- Base of a floating brush deck: it carries two brush gearmotors and gives the deck its weight.
- The brushes should press on the floor with about 177 N in all. Everything else on the deck weighs about 11.5 kg.
- Datum: midpoint between the brush axes, which stand 101 mm to each side. The brushes are 200 mm in diameter.
- Each motor: 40 mm boss, four M6 screws on a 74 mm circle.
- Guide post: two M8 screws, 15 mm behind, 22 mm to each side.
- Lifting rope's M6 stud: 76 mm behind, on the centre line.
- M8 drip nozzles: 58 mm behind each brush axis.
- A rubber splash guard hangs round each brush's outer front, fixed by M4 screws.
- Tyres begin 91 mm behind, from 155 to 210 mm out. Chassis flanges stand 214 mm out. The deck moves 30 mm up and 15 mm down, on 130 mm links that run forward from the guide post and lie level at mid-lift.
- Constant wetting with detergent. 1,500 a year.

The floor force sets the thickness. 177 N is 18 kg, so this piece should weigh about 6.5 kg. Over the area that two brushes need, 12.7 mm of stainless steel gives just that, and no separate ballast has to be bolted on. Type 304 stands the detergent without a coating.

The outline is two discs of 104 mm radius round the brush axes, joined by a straight-sided middle. The discs cover the brushes, except at the rear, and give the splash guards a round edge to wrap. The thick edge takes three M4 threads per guard, so no brackets are needed.

The rear is cut straight 86 mm behind the datum. That leaves 5 mm to the tyres, and about 4 mm at mid-lift, where the links carry the deck slightly rearward.

The plate is plasma cut. The 40.5 mm motor seats and all holes are drilled in a jig, because a plasma edge is too rough to centre a gearmotor. Both rims are deburred for the hands that change brushes.

CAD program (CadQuery, mm):

```python
"""Deck plate. The front is at -x, and z = 0 is the floor; the midpoint between the brush axes lies at x = -36."""

import math
import cadquery as cq

CLEAR = {3: 3.4, 4: 4.5, 5: 5.5, 6: 6.6, 8: 9}
BRUSH_X = -36
BRUSH_Y = 101
PLATE_Z, PLATE_T, PLATE_R, PLATE_REAR = 72, 12.7, 104, 50  # its thickness brings the deck to the 18 kg that load the brushes
BRUSH_MOTOR_PCD = 74
MOTOR_SEAT = 40.5
NOZZLE_R = 58
GUARD_ANGLES = (75, 185)
LINK_X = -150
LINK = 130
DECK_LIFT = 30
LINK_DROP = math.degrees(math.asin(DECK_LIFT / 2 / LINK))
POST_X = LINK_X + LINK * math.cos(math.radians(LINK_DROP))
POST_SCREW = 22
EYE_X = 40
SIDES = (-1, 1)
PITCH = {3: 0.5, 4: 0.7, 5: 0.8, 6: 1, 8: 1.25}


def tapped(body, plane, d, depth):
    """Blind thread, with its core hole three pitches deeper."""
    thread = cq.Workplane(plane).circle(d / 2).extrude(depth)
    core = cq.Workplane(plane).circle((d - PITCH[d]) / 2).extrude(depth + 3 * PITCH[d])
    return body.cut(thread).cut(core)


def ring_of(radius, count, start=0, about=(0, 0)):
    return [(about[0] + radius * math.cos(a), about[1] + radius * math.sin(a)) for a in (math.radians(start + 360 * k / count) for k in range(count))]


BRUSHES = [(BRUSH_X, s * BRUSH_Y) for s in SIDES]
MOTOR_SCREWS = [p for spot in BRUSHES for p in ring_of(BRUSH_MOTOR_PCD / 2, 4, 45, spot)]
NOZZLES = [(x + NOZZLE_R, y) for x, y in BRUSHES]
GUARD_MID = sum(GUARD_ANGLES) / 2
GUARD_SCREWS, RIM_THREAD = [-48, 0, 48], 10


def guard_seat(side, angle):
    """A plane 1 mm outside the rim, with its normal pointing inward."""
    a = math.radians(side * GUARD_MID + angle)
    out = cq.Vector(math.cos(a), math.sin(a), 0)
    middle = cq.Vector(BRUSH_X, side * BRUSH_Y, PLATE_Z + PLATE_T / 2)
    return cq.Plane(origin=middle + out * (PLATE_R + 1), xDir=(0, 0, 1), normal=out * -1)


plate = (
    cq.Workplane("XY", origin=(0, 0, PLATE_Z))
    .moveTo(PLATE_REAR - 75, 0)
    .rect(150, 2 * BRUSH_Y)
    .extrude(PLATE_T)
    .moveTo(BRUSH_X, -BRUSH_Y)
    .circle(PLATE_R)
    .extrude(PLATE_T)
    .moveTo(BRUSH_X, BRUSH_Y)
    .circle(PLATE_R)
    .extrude(PLATE_T)
    .moveTo(PLATE_REAR + 25, 0)
    .rect(50, 500)
    .cutBlind(PLATE_T)  # clears the wheels
    .edges("|Z")
    .fillet(8)
)

POSTS = [(POST_X, s * POST_SCREW) for s in SIDES]
for spots, d in ((BRUSHES, MOTOR_SEAT), (MOTOR_SCREWS + [(EYE_X, 0)], CLEAR[6]), (POSTS, CLEAR[8]), (NOZZLES, 8)):
    plate = plate.cut(cq.Workplane("XY", origin=(0, 0, PLATE_Z)).pushPoints(spots).circle(d / 2).extrude(PLATE_T))

for side in SIDES:
    for angle in GUARD_SCREWS:
        plate = tapped(plate, guard_seat(side, angle), 4, RIM_THREAD + 1)

result = plate
```
